- Houses a distance sensor on a robot's right shoulder, looking sideways at an arena wall.
- Datum: a point on the flat shoulder; x forward, y toward the hood, z up.
- Hood's flank at y 8.85, leaning away 1 degree. A gripper's tab begins at x 19.5.
- The 2 mm shoulder has 2.4 mm holes at x ±7.5, y 4.5, reached from below.
- Sensor board: 17 x 17 x 1.2, upright on the shoulder, front at y -3.7. Its chip, at x 3.5, z 10, looks toward -y through a 25 degree cone.
- On its back is a jack, 6 x 5 x 12, with a 4 mm nose pointing up at x -2.5, y 0. The nose ends at z 19, where an 8 mm plug boot lands.
- Pupils push the plug in and pull it out.
- Dry rooms. 2,000 pods a year.

Everything inside comes from the board, so the pod is a cap that drops over it: 22 x 16.4 mm and 19 mm high, which brings the roof level with the jack's nose. The walls are 1.6 mm ABS. Toward the hood it leaves 0.65 mm, room for the stub of a moulding gate.

Two ribs carry slots that taper toward the roof. The board slides in from below and ends with little play. Pushing a plug in presses the board on the shoulder; pulling it out lifts the board 0.4 mm against the roof.

Two 4.6 mm bosses hang from the roof behind the board and take screws from under the shoulder, so pupils see no heads.

The eye is 5 mm across. From the board's face, about 4.3 mm behind the outer skin, it opens some 30 degrees each side, well beyond the cone. In the mould, only this eye needs a side pin.

The part in build123d (millimetres):

```python
"""Sensor pod."""

from functools import cache
from math import radians, tan
from build123d import *

THIN_WALL = 1.6
RIB = 1.5  # at the root
DRAFT = 1
RIB_DRAFT = 0.6
SMALL_PILOT = 1.8
SMALL_BOSS_D = 4.6
EYE_D = 5
SENSOR_T = 1.2
POD_L = 22
POD_W = 16.4
POD_H = 19
POD_EYE = (3.5, 10)  # x and z, in its outer side
POD_BOARD_W, POD_SCREWS = 17, [(7.5, 4.5), (-7.5, 4.5)]
JACK_H = 5
JACK_NOSE_D = 4
POD_BOARD_Y = -JACK_H / 2
BOOT_X = -2.5
STAND = (Align.CENTER, Align.CENTER, Align.MIN)
CUT = Mode.SUBTRACT


def slope(angle):
    return tan(radians(angle))


def drawn(sketch, root, tip, draft=RIB_DRAFT):
    """The sketch at height root, tapering toward height tip."""
    solids = [Solid.extrude_taper(face, Vector(0, 0, abs(tip - root)), draft) for face in sketch.faces()]
    return Compound([(s if tip > root else s.mirror(Plane.XY)).translate((0, 0, root)) for s in solids])


def rib(x0, x1, y0, y1, root, tip, draft=RIB_DRAFT):
    return drawn(Face.make_rect(abs(x1 - x0), abs(y1 - y0)).translate(((x0 + x1) / 2, (y0 + y1) / 2)), root, tip, draft)


def bosses(points, root, tip, d, draft=DRAFT, mode=Mode.ADD):
    """Drafted posts, or cored holes, d across at the tip."""
    ends = (d / 2 + abs(tip - root) * slope(draft), d / 2)
    with Locations(*[(x, y, min(root, tip)) for x, y in points]):
        Cone(*(ends if tip > root else ends[::-1]), abs(tip - root), align=STAND, mode=mode)


def holes(points, z0, z1, d, mouth=None, lead=0.4):
    """Upright holes, with a lead-in at the height mouth."""
    with Locations(*[(x, y, z0) for x, y in points]):
        Cylinder(d / 2, z1 - z0, align=STAND, mode=CUT)
    if mouth is not None:
        bosses(points, mouth, mouth + (lead if mouth == z0 else -lead), d, 45, CUT)


def pilots(points, mouth, end, d):
    """Cored holes for thread-forming screws: d across where the thread grips, drafted, with a lead-in."""
    at_mouth = d + d * 2 * slope(RIB_DRAFT)
    bosses(points, mouth, end, at_mouth - 2 * abs(end - mouth) * slope(RIB_DRAFT), RIB_DRAFT, CUT)
    bosses(points, mouth, mouth + (0.35 if end > mouth else -0.35), at_mouth - 0.05, 45, CUT)


@cache
def pod_body(inset=0):
    with BuildPart() as part:
        with BuildSketch():
            RectangleRounded(POD_L - 2 * inset, POD_W - 2 * inset, 2.2 - inset)
        extrude(amount=POD_H - inset, taper=DRAFT)
        if not inset:
            fillet(part.edges().group_by(Axis.Z)[-1], 1.2)
    return part.part


@cache
def make_sensor_pod():
    """Its eye looks out to the right, at the arena's wall, clear of shoulder and gripper."""
    roof, front = POD_H - THIN_WALL, POD_BOARD_Y - SENSOR_T
    with BuildPart() as part:
        add(pod_body())
        add(pod_body(THIN_WALL), mode=CUT)
        # Slots for the pod's board, and the screw bosses
        for way in (1, -1):
            add(rib(way * (POD_BOARD_W / 2 - 1), way * (POD_L / 2 - 1), 1 - POD_W / 2, POD_BOARD_Y + RIB, roof, 4))
        add(rib(-POD_BOARD_W / 2 - 0.35, POD_BOARD_W / 2 + 0.35, front - 0.3, POD_BOARD_Y + 0.3, 0, roof), mode=CUT)
        bosses(POD_SCREWS, roof, 0, SMALL_BOSS_D, RIB_DRAFT)
        pilots(POD_SCREWS, 0, roof - 1, SMALL_PILOT)
        holes([(BOOT_X, 0)], roof, POD_H, JACK_NOSE_D + 0.2, roof, 0.3)
        with BuildSketch(Plane.XZ.offset(-front)):
            with Locations(POD_EYE):
                Circle(EYE_D / 2)
        extrude(amount=POD_W, mode=CUT)
    return part.part


result = make_sensor_pod()
```
